- Rib inside a foam-filled drone wing, 138 mm outboard of the root. Here the bending load passes from a straight joiner tube to the wing's swept spar.
- Datum: y aft and z up from the front tilt axis.
- Joiner: 17.9 mm tube, square to the rib, at y 140, z 3.6
- Spar: 12 mm tube at y 199.6, z 3.9, swept back 13.3°
- The next rib, 68 mm inboard, holds both tubes too.
- Load: 140 N between the tubes, upward on one and downward on the other
- Skins: 30.8 mm apart inside at y 160
- Free length: from a fairing's end at y 63 to a web at y 254
- A servo lead with its plug passes at y 160, z 4 and needs 9 mm.
- Liquid foam must flow past the rib.
- 120 a year

The load crosses from y 140 to y 199.6, so the wood between the tubes matters most. Its weakest section is at the lead's hole: (30.8 - 9) x 3 = 65 mm², which 140 N shears at 2.2 MPa. Birch plywood of 3 mm carries that easily, and it bonds to carbon, skins and foam.

The joiner gets a round hole with 0.15 mm for glue. The spar crosses at a slant, so its hole is an oblong, 13.4 wide and 12.4 high.

Ahead of the joiner little load passes, and a window from y 74 to 122 saves weight. It leaves a border of at least 4.5 mm along the skins and 9 mm of wood before the joiner. Behind the spar a 12 mm hole at y 228 lets the foam run on.

All of this is a flat outline with holes, so the laser finishes it in one pass.

The model, in CadQuery:

```python
"""Horn rib."""

import math
import cadquery as cq

UP, DOWN = 1, -1
BOND = 0.15  # glue line
WING_SKIN = 0.7  # on a foam core, which keeps it from buckling in the sun
WING_EDGE, WING_CORE = WING_SKIN + 0.25, WING_SKIN + BOND
PLY = 3
ROOT_X, TIP_X = 324, 876  # joints to the body and to the winglet
ROOT_LEAD, ROOT_TRAIL = -33, 271
LEAD_SWEEP, TRAIL_SWEEP, DIHEDRAL = 26.5, 13.3, 2.6
ROOT_THICK, TIP_THICK = 40, 18
SHARE = {UP: 0.56, DOWN: 0.44}  # of the thickness, above and below the chord
WASHOUT, TWIST_AXIS = 5, 0.6  # trims the tailless wing: the tip's nose is turned down about this share of the chord
HORN_Y = 58  # joint to the wing skins
ELEVON_GAP = 8
ELEVON_CHORD = 32
ELEVON_R = 5
COVE = ELEVON_R + ELEVON_GAP
MAIN_SPAR = (140, 3.6, 20)
TUBE_WALL = 1
SLIDE = 0.1
WING_SPAR_D, WING_SPAR_AHEAD, WING_SPAR_Z = 12, 104, -2.4  # ahead of the trailing edge
POUR_Y, POUR_D, LEAD_WAY_D = 228, 12, 9  # the foam runs on through the neck rib and the horn rib; the way of the servo's lead


def tan(degrees):
    return math.tan(math.radians(degrees))


def steps(first, last, count):
    return [first + (last - first) * k / count for k in range(count + 1)]


def lead(x):
    return ROOT_LEAD + (x - ROOT_X) * tan(LEAD_SWEEP)


def trail(x):
    return ROOT_TRAIL + (x - ROOT_X) * tan(TRAIL_SWEEP)


def thick(x):
    return ROOT_THICK + (TIP_THICK - ROOT_THICK) * (x - ROOT_X) / (TIP_X - ROOT_X)


def rise(x):
    return (x - ROOT_X) * tan(DIHEDRAL)


def chord_z(x, y):
    """Height of the wing's chord, with dihedral and washout."""
    fall = (trail(TIP_X) - lead(TIP_X)) * tan(WASHOUT) * (x - ROOT_X) / (TIP_X - ROOT_X)
    return rise(x) + fall * ((y - lead(x)) / (trail(x) - lead(x)) - TWIST_AXIS)


def camber(u, height, edge):
    """Height of a wing's surface over its chord, at u of the chord; it runs out flat at the trailing edge."""
    u = min(max(u, 0), 1)
    naca = 2.969 * math.sqrt(u) - 1.26 * u - 3.516 * u**2 + 2.843 * u**3 - 1.036 * u**4
    return height * naca * (1 - math.exp((u - 1) / 0.06)) + edge * u


def wing_z(x, y, side, inset=0):
    """Height of the wing's upper or lower surface, behind its nose."""
    here, behind = (camber((at - lead(x)) / (trail(x) - lead(x)), SHARE[side] * thick(x), WING_EDGE) for at in (y, y + 1))
    return chord_z(x, y) + side * (here - inset * math.hypot(1, behind - here))


def hinge_y(x, ahead=0):
    """The elevon's hinge line in plan, or a line that much ahead of it."""
    return trail(x) - (ELEVON_CHORD + ahead) * math.hypot(1, tan(TRAIL_SWEEP))


HINGE_WAY = cq.Vector(1, tan(TRAIL_SWEEP), tan(DIHEDRAL)).normalized()

FACES = (-PLY / 2, PLY / 2)

x = 462
front = HORN_Y + 8
back = hinge_y(x - PLY / 2, COVE + PLY) - 0.1


def room(y, side):
    """The room between the skins along the rib."""
    return side * min(side * wing_z(x + d, y, side, WING_CORE) for d in FACES)


spots = steps(front, back, max(round((back - front) / 5), 32))
lower = [(y, room(y, DOWN)) for y in spots]
upper = [(y, room(y, UP)) for y in spots[::-1]]
parameters = list(range(len(spots)))

first, last, margin = 74, 122, 4.5
corners = [(y, room(y, DOWN) + margin) for y in (first, last)] + [(y, room(y, UP) - margin) for y in (last, first)]
window = cq.Sketch().polygon(corners + corners[:1]).vertices().fillet(5)

spar_y, spar_z, d = trail(x) - WING_SPAR_AHEAD, rise(x) + WING_SPAR_Z, WING_SPAR_D + 0.3
spar_hole = (
    cq.Sketch()
    .push([(spar_y, spar_z)])
    .rect(d / HINGE_WAY.x + PLY * tan(TRAIL_SWEEP), d + 0.1)
    .reset()
    .vertices()
    .fillet(d / 2)
)

plate = (
    cq.Workplane("YZ", origin=(-PLY / 2, 0, 0))
    .spline(lower, parameters=parameters)
    .lineTo(*upper[0])
    .spline(upper, parameters=parameters)
    .close()
    .moveTo(*MAIN_SPAR[:2])
    .circle((MAIN_SPAR[2] - 2 * TUBE_WALL - SLIDE + BOND) / 2)
    .moveTo(160, 4)
    .circle(LEAD_WAY_D / 2)
    .moveTo(POUR_Y, chord_z(x, POUR_Y) + 1)
    .circle(POUR_D / 2)
    .extrude(PLY)
)

result = (
    plate
    .cut(cq.Workplane("YZ", origin=(-PLY / 2, 0, 0)).placeSketch(window).extrude(PLY))
    .cut(cq.Workplane("YZ", origin=(-PLY / 2, 0, 0)).placeSketch(spar_hole).extrude(PLY))
)
```
